This plate is the base of a small two-wheel classroom robot car. Sizes are in mm from its centre, x toward the tail.
- M3 posts to an upper deck: (−86.5, ±20.5), (−51, ±54.5), (72.2, ±43.6), (95.5, ±19.5).
- Ball caster: 27 diameter body through the plate at (−57, 0), M3 screws at (−57, ±20).
- Motor supports: M3 at x 0.5 and 8.5, y ±42.
- M3 for the driver board: x −40.5 and −5.5, y ±17.5. Detectors: (−52, ±40). Cell holder: (63.5, ±18).
- Tyres: 66 diameter, inner faces at y ±47.5, axle at x 25 and 18 above the plate's top, which is 15 above the floor.
- The tail must clear the foot of a 10 degree ramp.
- It spreads 5 W from a 16 × 15 block at (−26.7, 0).
- Spare M3 holes for added sensors.
- Fits a 230 × 170 tray; 3,000 a year.

The ramp and the heat settle this plate. I use 5052 aluminium, which spreads 5 W where a plastic sheet would not, and laser cut it, since 3,000 a year with this many holes doesn't call for a blanking tool.

It is 200 long. With 2 mm sheet, a line from the tail edge touching the tyre rises at 10.2 degrees; 3 mm would bring that down to 9.4 and scrape. Screw heads under the tail posts would touch as well, so those two holes are countersunk from below, 6 mm across and 1.4 deep. That leaves a 0.6 mm land, and thinner sheet would leave almost none.

The plate is 126 wide at the wings and 90 between the tyres, 2.5 clear of each. The caster's hole is 28 across. Screw holes are 3.2. Rows of holes and slots round the ends take added sensors, and the nose has a shallow notch. Tumbling takes off the burrs before black anodising.

The part in CadQuery (millimetres):

```python
"""Lower deck."""

import math
import cadquery as cq

SIDES = (-1, 1)  # left, right
M3_CLEAR = 3.2
COUNTERSINK_D = 6
DECK_T = 2
DECK_END, WING_Y, WAIST_Y = 100, 63, 45
NOSE_Y, NOSE_ANGLE, FRONT_WING_X = 26.5, 40.5, -47
TAIL_Y, TAIL_ANGLE, REAR_WING_X = 29, 134, 58
CORNER_R, WING_R = 5, 2
NOTCH_Y, NOTCH_DEPTH, NOTCH_R = 21.5, 3.5, 1.5
NOSE_POST, WING_POST = (-86.5, 20.5), (-51, 54.5)
TAIL_POST, TAIL_SLOT = (95.5, 19.5), 33.5
NOSE_ROW_X, NOSE_ROW_PITCH = -92, 8
TAIL_ROW_X, TAIL_ROW_PITCH = 96, 10
FRONT_ROW = (-81.5, 35.5)
FRONT_ROW_PITCH = 9.7
REAR_ROW, REAR_ROW_PITCH = (92, 32.5), 10.2
LOWER_SLOTS, LOWER_SLOT_W = [((-78, 26.5), 32), ((-71, 23.5), 19)], 4  # start and length, along the nose's slant
LOWER_SPARE = [(-17, 36), (-10, 30), (1.5, 33)]
AXLE_X = 25
GEARBOX_Y = 39.5
FIXING_X = -20.5
MOUNT_T = 5
MOUNT_TAP_PITCH = 8
MOUNT_X, MOUNT_Y = AXLE_X + FIXING_X, GEARBOX_Y + MOUNT_T / 2
CASTER_X = -57
CASTER_HOLES = 40
CASTER_OPENING = 28
HOLDER_X = 63.5
HOLDER_HOLES = [(0, k * 18) for k in SIDES]
DRIVER_X = -23
DRIVER_HOLE_SQUARE = 35
DRIVER_HOLES = [(i * DRIVER_HOLE_SQUARE / 2, k * DRIVER_HOLE_SQUARE / 2) for i in SIDES for k in SIDES]
DETECTOR_POST = (-52, 40)


def along(start, angle, distance):
    return start[0] + distance * math.cos(math.radians(angle)), start[1] + distance * math.sin(math.radians(angle))


def both_sides(*points):
    return [(x, side * y) for x, y in points for side in SIDES]


def row(count, pitch, x=0):
    return [(x, ((count - 1) / 2 - k) * pitch) for k in range(count)]


REAR_POST = along(TAIL_POST, TAIL_ANGLE, TAIL_SLOT)
FRONT_ROW_HOLES = [along(FRONT_ROW, NOSE_ANGLE, k * FRONT_ROW_PITCH) for k in range(4)]
MOUNT_SCREWS = both_sides(*[(MOUNT_X + k * MOUNT_TAP_PITCH / 2, MOUNT_Y) for k in SIDES])
CASTER_SCREWS = both_sides((CASTER_X, CASTER_HOLES / 2))
HOLDER_SCREWS = [(HOLDER_X + x, y) for x, y in HOLDER_HOLES]
TAIL_SCREWS = both_sides(TAIL_POST)
REAR_ROW_HOLES = [along(REAR_ROW, TAIL_ANGLE, k * REAR_ROW_PITCH) for k in range(4)]
BOARD_POSTS = [(DRIVER_X + x, y) for x, y in DRIVER_HOLES] + both_sides(DETECTOR_POST)


def slot(start, end, width):
    middle = ((start[0] + end[0]) / 2, (start[1] + end[1]) / 2, 0)
    angle = math.degrees(math.atan2(end[1] - start[1], end[0] - start[0]))
    return cq.Workplane("XY", origin=middle).slot2D(math.dist(start, end) + width, width, angle).extrude(DECK_T)


def deck_blank():
    """The outline that both decks share, with the slot and the rows of holes round its ends."""
    nose = (-DECK_END + (WING_Y - NOSE_Y) / math.tan(math.radians(NOSE_ANGLE)), WING_Y)
    tail = (DECK_END + (WING_Y - TAIL_Y) / math.tan(math.radians(TAIL_ANGLE)), WING_Y)
    corners = [((-DECK_END + NOTCH_DEPTH, NOTCH_Y), NOTCH_R), ((-DECK_END, NOTCH_Y), NOTCH_R),
               ((-DECK_END, NOSE_Y), CORNER_R), (nose, CORNER_R), ((FRONT_WING_X, WING_Y), WING_R), ((FRONT_WING_X, WAIST_Y), WING_R),
               ((REAR_WING_X, WAIST_Y), WING_R), ((REAR_WING_X, WING_Y), WING_R), (tail, CORNER_R), ((DECK_END, TAIL_Y), CORNER_R)]
    corners = corners[::-1] + [((x, -y), radius) for (x, y), radius in corners]
    blank = cq.Workplane("XY").polyline([point for point, _ in corners]).close().extrude(DECK_T)
    for (x, y), radius in corners:
        blank = blank.edges(cq.selectors.NearestToPointSelector((x, y, DECK_T / 2))).fillet(radius)
    return (
        blank.cut(slot(*both_sides(NOSE_POST), M3_CLEAR))
        .faces(">Z").workplane(origin=(0, 0, 0))
        .pushPoints(row(5, NOSE_ROW_PITCH, NOSE_ROW_X) + row(3, TAIL_ROW_PITCH, TAIL_ROW_X) + both_sides(WING_POST, *FRONT_ROW_HOLES))
        .hole(M3_CLEAR)
    )


deck = deck_blank()
for start, length in LOWER_SLOTS:
    end = along(start, NOSE_ANGLE, length)
    for a, b in zip(both_sides(start), both_sides(end)):
        deck = deck.cut(slot(a, b, LOWER_SLOT_W))

deck = (
    deck.faces(">Z").workplane(origin=(0, 0, 0))
    .pushPoints([(CASTER_X, 0)])
    .hole(CASTER_OPENING)
    .faces(">Z").workplane(origin=(0, 0, 0))
    .pushPoints(both_sides(*LOWER_SPARE, REAR_POST, *REAR_ROW_HOLES[2:]) + BOARD_POSTS + MOUNT_SCREWS + CASTER_SCREWS + HOLDER_SCREWS)
    .hole(M3_CLEAR)
    # sunk heads let the tail clear the foot of a 10 degree ramp
    .faces("<Z").workplane(origin=(0, 0, 0))
    .pushPoints(TAIL_SCREWS)
    .cskHole(M3_CLEAR, COUNTERSINK_D, 90)
)

result = deck
```
